- Job: the inboard half of a swinging gear arm that carries a robot's left drive wheel and its motor.
- Datum: the pivot axis and the motor's face. u runs to the wheel axle, v up, w outboard.
- Motor, on the pivot: can 24.4 across on the inboard side, boss 6.4, two M3 holes at v ±8.5 that take 2 mm of screw.
- Gear pins 2 x 12 at u 14 and 28, from w 1. The gears on them start at w 2.8 and 5.5.
- Axle at u 44.8, in a bush 8 x 12 x 8 from w -3 to 5.
- Cover meets this part at w 8; its three screws stand at (-9, 0) and (52.2, ±15.9).
- Chassis bearing: bore 27.5, w -3.3 to -0.3.
- Spring hook at (-6.3, 19.5), w 6.5, pulling 12 N rearward. A switch lever is pressed at (-13.3, 17.6), w -0.6.
- Stop: 22.4 above the axle, w 0.7 to 2.5.
- Lower stop: after a drop of 21° the wheel cover meets the arm at (-4.9, 16.2), w 5 to 8, from the rear.
- Wheel load 9 N at w -10.6, peak torque 0.25 N m; hair and damp.
- 150,000 a year.

Everything here hangs on keeping three gear centre distances true while the spring and wheel pull on the arm, so I choose glass-filled nylon, moulded as an open tray with 1.6 mm walls.

The motor sits on the pivot, so the pivot journal can be a collar round its can: 27.2 mm outside, about 1.2 mm thick, with 0.1 mm of clearance inside. The motor's screws bear on pads 2.2 mm thick, so an M3 x 4 enters the can by 1.8 mm and stays within its 2 mm.

Posts carry the pins and stop 0.2 mm short of each gear. The second pin is a light press and locates the cover; the first has clearance. A boss bored 11.9 mm grips the bush along its full 8 mm.

Round the axle the case grows to 22.5 mm radius, which brings its rim up to the stop and makes room for two cover screws. A horn 3 mm thick holds the spring's eye and ends the drop with its rear edge, and a finger on it reaches inboard to the switch.

The model, in CadQuery:

```python
"""Left arm case."""

import math
import cadquery as cq

SIDES = (1, -1)  # above the pivot, then below it
DRAFT = 1
RIB_DRAFT = 0.6
SMALL = dict(pilot=1.75, clear=2.6, boss=4.6, head=5)
FINE, COARSE = 0.5, 0.6  # modules
PINION_Z = 11
FIRST_Z = 45
SECOND_Z = 44
IDLER_Z = 12
WHEEL_Z = 44
FIRST_U = FINE * (PINION_Z + FIRST_Z) / 2
SECOND_U = FIRST_U + FINE * (IDLER_Z + SECOND_Z) / 2
WHEEL_U = SECOND_U + COARSE * (IDLER_Z + WHEEL_Z) / 2
FIRST_W = (2.8, 5.2, 8.4)
SECOND_W = (5.5, 8.2, 12.2)
END_PLAY = 0.2
PIN = (2, 12, 1)  # diameter, length, w of its foot
CASE_R = 14.3
CASE_WALL = 1.6
CASE_SPLIT = 8
CASE_T = 14
CASE_SCREW = (-9, 0)
MOTOR_D = 24.4
WHEEL_CAN = dict(length=30.8, boss=6.4, holes=17, screw=3, pitch=0.5)  # face of a 370 can motor: two M3 on 17
MOTOR_SEAT = 2.2  # under the heads, so that screws 4 long enter the can by less than the 2 it allows
ARM_X = 109.6  # inner face of the gear arm, which is w 0; this and FINGER_X are measured from the robot's middle
ARM_R = 22.5
COLLAR_D = 27.2
ARM_SCREWS = [CASE_SCREW, *[(WHEEL_U + 17.5 * math.cos(math.radians(a)), 17.5 * math.sin(math.radians(a))) for a in (65, -65)]]
HORN_EYE, FINGER = (-6.3, 19.5), (-13.3, 17.6)
HORN = [(-13, 5), (-3.5, 13), (-4.9, 16.2), (HORN_EYE[0], 16.2), HORN_EYE, (-8.5, 22), (-14, 20.6), (-15.8, 17.5)]
HORN_T = 3
BUSH_W = -3
FINGER_X = 109


def cones(points, d0, d1, z0, z1):
    """An upright cone at each point, d0 across at z0 and d1 at z1."""
    cone = cq.Solid.makeCone(d0 / 2, d1 / 2, abs(z1 - z0), cq.Vector(0, 0, 0), cq.Vector(0, 0, z1 - z0))
    return cq.Workplane("XY", origin=(0, 0, z0)).pushPoints(points).eachpoint(lambda loc: cone.moved(loc), True)


def taper(z0, z1, angle=RIB_DRAFT):
    return 2 * abs(z1 - z0) * math.tan(math.radians(angle))


def posts(points, d, z0, z1):
    """Drafted bosses that stand on z0 and are d across at their tip, z1."""
    return cones(points, d + taper(z0, z1), d, z0, z1)


def cored(points, d, z0, z1):
    """Drafted holes that are d across at their mouth, z0."""
    return cones(points, d, d - taper(z0, z1, 0.5), z0, z1)


def bores(points, d, z0, z1):
    return cq.Workplane("XY", origin=(0, 0, z0)).pushPoints(points).circle(d / 2).extrude(z1 - z0)


def case_body(length, end_r, w, floor):
    """The case outline, w inside its outer face, drafted from the split down to floor."""
    split = cq.Plane(origin=(0, 0, CASE_SPLIT), xDir=(1, 0, 0), normal=(0, 0, -1))
    r = CASE_R - w
    body = cq.Workplane(split).center(length / 2, 0).slot2D(length + 2 * r, 2 * r).extrude(CASE_SPLIT - floor, taper=DRAFT)
    end_d = 2 * (end_r - w)
    return body.union(cones([(length, 0)], end_d, end_d - taper(CASE_SPLIT, floor, DRAFT), CASE_SPLIT, floor))


def motor_holes(can):
    return [(0, s * can["holes"] / 2) for s in SIDES]


def gear_case(length, end_r, screws, can):
    """The half that carries the motor and both gear pins."""
    pins, motor = [(FIRST_U, 0), (SECOND_U, 0)], motor_holes(can)
    return (
        case_body(length, end_r, 0, 0)
        .cut(case_body(length, end_r, CASE_WALL, CASE_WALL))
        .union(posts(pins[:1], 5, 1, FIRST_W[0] - END_PLAY))
        .union(posts(pins[1:], 4.1, 1, SECOND_W[0] - END_PLAY))
        .union(posts(screws, SMALL["boss"], 1, CASE_SPLIT))
        .union(posts(motor, 2 * can["screw"] + 0.2, 1, MOTOR_SEAT))
        .cut(bores(pins[:1], PIN[0] + 0.06, PIN[2], CASE_T))
        .cut(bores(pins[1:], PIN[0] - 0.015, PIN[2], CASE_T))
        .cut(bores([(0, 0)], can["boss"] + 0.15, -1, 3))
        .cut(bores(motor, can["screw"] + 0.4, -1, 3))
        .cut(cored(screws, SMALL["pilot"], CASE_SPLIT, CASE_WALL))
    )


def make_left_arm_case():
    collar = (
        cq.Workplane("XZ")
        .polyline([(MOTOR_D / 2 + 0.1, 0.5), (COLLAR_D / 2, 0.5), (COLLAR_D / 2 - 0.06, -5), (MOTOR_D / 2 + 0.16, -5)])
        .close()
        .revolve(360, (0, 0, 0), (0, 1, 0))
    )
    horn = (
        cq.Workplane("XY", origin=(0, 0, CASE_SPLIT - HORN_T))
        .polyline(HORN)
        .close()
        .extrude(HORN_T)
        .union(bores([HORN_EYE], 3.7, CASE_SPLIT - HORN_T, CASE_SPLIT))
        .cut(bores([(0, 0)], 2 * CASE_R - 2, 0, CASE_T))
    )
    return (
        gear_case(WHEEL_U, ARM_R, ARM_SCREWS, WHEEL_CAN)
        .union(collar)
        .union(posts([(WHEEL_U, 0)], 15, 0.5, BUSH_W))
        .union(posts([(WHEEL_U, 0)], 15, 1, BUSH_W + 8))
        .union(horn)
        .union(posts([FINGER], 3, CASE_SPLIT - 1, FINGER_X - ARM_X))
        .cut(bores([(WHEEL_U, 0)], 11.9, -9, 9))  # seat of an 8 x 12 x 8 bush
        .cut(bores([HORN_EYE], 1.8, 0, 9))  # the spring's eye
    )


result = make_left_arm_case()
```
